This seal joins the mouth of a cooling duct to the inside of a drone's front wall, so that the fan draws only outside air and rain stays out of the electronics. Measured from the middle of the duct's floor at its mouth (y across, z up, mm), the duct is open over y = ±24 and z = 0 to 16, with side walls 1.2 thick, a floor edge down to z = -1.6 and a lip above up to z = 19.2; the wall stands parallel, 2.2 away, with inlet slots over y = ±23 and z = 6 to 18 and two drain slots at floor level, out to y = ±23.5. The wall is lowered into place after the seal is on, tolerances must not open a gap, and 10,000 are used a year.

The gap is 2.2 mm, and several mouldings and castings add up their errors across it. Soft foam 3.2 mm thick is squeezed by 1.0 mm, about a third, so it still touches if the gap grows by half a millimetre, and it hardly pushes on the wall. A moulded rubber lip would need a tool and a groove to hold it. Self-adhesive strip cut on a steel-rule die needs neither, and sticks to the duct before the wall comes down.

The frame is 55 x 22.8 mm outside, with a window of 47.2 x 15.8 mm. Its bands are 3.4 to 3.9 mm wide, more than their thickness, but the duct backs only 1.2 mm of that at the sides and 1.6 mm at the floor, so width alone doesn't keep them from rolling over when the wall slides down past them. The side bands are dragged along their length, and the top band has the lip's 3.2 mm behind it. The bottom band relies on its adhesive, so the floor's edge must be degreased and the band pressed on firmly before the wall comes down. The window starts level with the duct's floor and is just wider than the drains, so water can leave. The top band covers the upper 2.2 mm of the inlets, because it must reach the solid wall above them, where the lip backs it.

The part in OpenSCAD (millimetres):

```openscad
// Duct seal. X runs across the duct, Y up and Z from the duct's mouth toward the wall; the duct's floor is at Y = 97.

$fn = 96;

SINK_Z = 95.4;
SINK_T = 1.6;
MOUTH_SEAL_T = 3.2;
MOUTH_SEAL_PLAN = [[-27.5, 93.6], [27.5, 93.6], [27.5, 116.4], [-27.5, 116.4]];  // across and up
MOUTH_PLAN = [[-23.6, SINK_Z + SINK_T], [23.6, SINK_Z + SINK_T], [23.6, 112.8], [-23.6, 112.8]];

// The outline with round corners.
module ring(plan, r = 1) {
    offset(r = r) offset(delta = -r) polygon(plan);
}

linear_extrude(height = MOUTH_SEAL_T)
    difference() {
        ring(MOUTH_SEAL_PLAN);
        ring(MOUTH_PLAN);
    }
```
